- Gives a climbing robot's upward-looking laser range switch something to see at the top of its ladder, so that the drives stop in time.
- Fixed for good to the top rung: a level aluminium tube, 45 mm outside, 2 mm wall.
- The laser and its receiver look straight up through a window 24 mm wide along the rung. It lies between 50 and 64 mm in front of the rung's axis.
- The window's middle is 30 mm to the right of the rung's middle, seen from the front.
- The robot may creep 60 mm either way along the rung from there and must still be seen.
- A supply cable hangs in front, its near side 115 mm from the rung's axis. Keep clear of it.
- Indoors, no load but its own weight. Handled when the ladder is moved.
- Four a year.

The target is a flat plate standing out from the rung at the height of its axis. Its straight edge lies against the tube, 22.5 mm from the axis, and it reaches 50 mm further, to 72.5 mm. That covers the window with 8.5 mm to spare and stays 42.5 mm from the cable.

Along the rung it is 180 mm wide. Half of that less half the window leaves 78 mm of creep each way, against the 60 mm asked. This holds only with the plate's middle over the window's, so it is welded 30 mm to the right of the rung's middle, seen from the front. At the rung's middle it would leave only 48 mm on the right.

I use 4 mm 6061-T6 because it welds to the aluminium rung, and a weld can't work loose above people. There are no holes or folds, so one laser cut makes it. The two outer corners have a 10 mm radius for the hands that carry the ladder. It is tumbled and painted like the ladder.

CAD program (CadQuery, mm):

```python
"""Range target. The front is toward -y; z = 0 is the underside, 2 mm below the rung's axis."""

import cadquery as cq

RUNG_D = 45
TARGET, TARGET_T = (180, 50), 4  # plate on the top rung that the upper range switch sees

# Its straight edge lies against the rung, on whose axis y = 0 lies.
(width, reach), edge = TARGET, -RUNG_D / 2
thickness = TARGET_T

plate = (
    cq.Workplane("XY")
    .center(0, edge - reach / 2)
    .rect(width, reach)
    .extrude(thickness)
    .edges("|Z")
    .edges("<Y")
    .fillet(10)
)

result = plate
```
